Four straight rails tie the bow and stern shells of a small underwater drone together, and users screw tools to them. Each passes through a lug on the hull that is 8 mm long with a 6.5 mm bore; an M3 set screw with a 2 mm point enters the lug from above or below. From the lug's middle, the seat in the bow shell lies 143.5 mm forward and the one in the stern shell 106 mm aft, and at each an M3 screw reaches 7 mm into the rail's end. In the worst case one rail carries a whole 1.5 kg tool between lug and bow. They live in sea water, and 8,000 are needed a year.

The lug's bore suggests drawn 6.35 mm rod, which needs no turning on its length. In 6061-T6 it is light and takes threads, and hard anodising protects it from sea water. Cut to 249.5 mm, the rod is faced and chamfered, and each end is tapped M3 for the shell's screw.

For tools, seven M3 holes go right through, all in one direction. They are what weakens the rail. With 14.7 N near the middle of the 139.5 mm between lug and bow, the moment is about 0.5 N m. Across a hole the section modulus falls from 25 to 8 mm3, so the stress is about 63 MPa, against a yield of 276.

A plain 2.1 mm hole takes the set screw's point at the lug. It fixes the rail lengthwise and keeps the tool holes upright, which friction on a round rod wouldn't do reliably. All cross holes are drilled in one jig.

The model, in OpenSCAD:

```openscad
// Rail.

$fn = 96;

LUG_Z = -22;
RAIL_D = 6.35;
RAIL_AFT = -128;
RAIL_FORE = 121.5;
RAIL_HOLES = [-97, -55, -5, 22, 42, 80, 97];
DOG_D = 2;
CHAMFER = 0.5;

TAP = 3;
PITCH = 0.5;
TAP_DEPTH = 8;  // full thread in the rail's ends
eps = 0.5;

// A blind tapped hole, up from the origin; the thread is drawn at its major diameter.
module tapped(size, length, pitch) {
    r = (size - pitch) / 2;
    depth = length + 2 * pitch;
    rotate_extrude()
        polygon([
            [0, -eps], [size / 2, -eps], [size / 2, length],
            [r, length], [r, depth], [0, depth + 0.6 * r]
        ]);
}

// A hole across the rail, along Y.
module cross_hole(z, d) {
    translate([0, 0, z])
        rotate([90, 0, 0])
            cylinder(d = d, h = RAIL_D + 2 * eps, center = true);
}

module rail_body() {
    rotate_extrude()
        polygon([
            [0, RAIL_AFT],
            [RAIL_D / 2 - CHAMFER, RAIL_AFT],
            [RAIL_D / 2, RAIL_AFT + CHAMFER],
            [RAIL_D / 2, RAIL_FORE - CHAMFER],
            [RAIL_D / 2 - CHAMFER, RAIL_FORE],
            [0, RAIL_FORE]
        ]);
}

difference() {
    rail_body();

    translate([0, 0, RAIL_AFT])
        tapped(TAP, TAP_DEPTH, PITCH);
    translate([0, 0, RAIL_FORE])
        mirror([0, 0, 1])
            tapped(TAP, TAP_DEPTH, PITCH);

    for (z = RAIL_HOLES)
        cross_hole(z, TAP);

    // the lug screw's point sets the rail's place and keeps its holes upright
    cross_hole(LUG_Z, DOG_D + 0.1);
}
```
